Each rotor of a training quadcopter sits at the end of an arm like this, and the blade tips clear the guard spacers by only 4.5 mm. Take the motor axis as the datum.

- Motor: 27.9 mm across, four M3 screws on a 16 mm circle, at 45° to the arm.
- Body: two plates grip the arm from 68 mm inward. M3 bolts pass through on the centre line at 73.5 and 84 mm. Fixed 2.5 mm dowels stand at 75 mm, 4.7 mm to the left, and at 82.5 mm, 4.7 mm to the right, seen from above looking out toward the motor, alike at all four corners.
- A speed controller board, 40 x 15 mm, lies along the top on a 1.5 mm insulating thermal pad, centred 37.5 mm in, and must shed its heat. Its power switches are underneath: one pair on the centre line at 34 mm, and two more pairs at 27 mm, 4.1 mm to either side.
- Load: 11 N upward at the motor, and crashes.
- One shape has to serve all four corners.
- 800 a year.

Stiffness, heat and a true angle decide this piece. 7075-T6 plate can give all three, routed with the grain along the arm and anodised black.

The section is 15 x 4 mm, as wide as the board it carries. Full thrust bends it 11 x 68³ / (3 x 71,000 x 80) = 0.2 mm and stresses it to about 19 MPa at the plates' edge. The arm is solid under the board, to take up the heat of the switches. A slot there, tapering from 9 mm wide near the motor to 4.5 mm inboard, would save about 2 g an arm. But it would take away all the metal under the middle pair of switches and about half of that under the other two, and so cool them poorly.

The dowel holes are 2.55 mm, a slip fit. With the dowels 12 mm apart, the motor can swing about 0.3 mm; the bolts alone would allow about 3 mm. The end widens to 22.4 mm round the motor screws. The outline is symmetrical about its centre line and all holes go through. The staggered dowel holes let the arm on one way up only, the same at every corner.

CAD program (FreeCAD, mm):

```python
"""Arm."""

import FreeCAD as App
import Part
from FreeCAD import Vector
from math import cos, radians, sin

ARM_T = 4
M3_CLEAR = 3.2
MOTOR_HOLES = 16  # the "16 x 16" mount of 22 mm racing motors: four M3 on a circle of this diameter
SHAFT_RELIEF = 7
ARM_W, ARM_L, ARM_TIP = 15, 89, 23  # solid under the speed controller, to take up its heat
PAD_W, PAD_L, PAD_FLARE = 22.4, 20.4, 20
ARM_BOLTS = (73.5, 84)
ARM_PINS = ((75, 4.7), (82.5, -4.7))  # along and across; two dowels set each arm's angle
PIN_SLIP = 2.55
CORNER_R = 2


def polar(centre, radius, angle):
    return centre[0] + radius * cos(radians(angle)), centre[1] + radius * sin(radians(angle))


def hole(x, y, radius):
    return Part.makeCylinder(radius, ARM_T + 2, Vector(x, y, -1))


MOTOR_SCREWS = [polar((0, 0), MOTOR_HOLES / 2, 45 + 90 * k) for k in range(4)]

half = [(-ARM_L, ARM_W / 2), (-PAD_FLARE, ARM_W / 2), (-PAD_L / 2, PAD_W / 2), (PAD_L / 2, PAD_W / 2)]
points = [(x, -y) for x, y in half] + [(ARM_TIP, 0)] + half[::-1]
plan = Part.makePolygon([Vector(x, y, 0) for x, y in points + points[:1]])
arm = Part.Face(plan).extrude(Vector(0, 0, ARM_T))
corners = [e for e in arm.Edges if abs(e.CenterOfMass.z - ARM_T / 2) < 0.001]
arm = arm.makeFillet(2 * CORNER_R, corners)

holes = [hole(0, 0, SHAFT_RELIEF / 2)]
holes += [hole(x, y, M3_CLEAR / 2) for x, y in MOTOR_SCREWS + [(-u, 0) for u in ARM_BOLTS]]
holes += [hole(-u, v, PIN_SLIP / 2) for u, v in ARM_PINS]

result = arm.cut(holes)
Part.show(result)
```
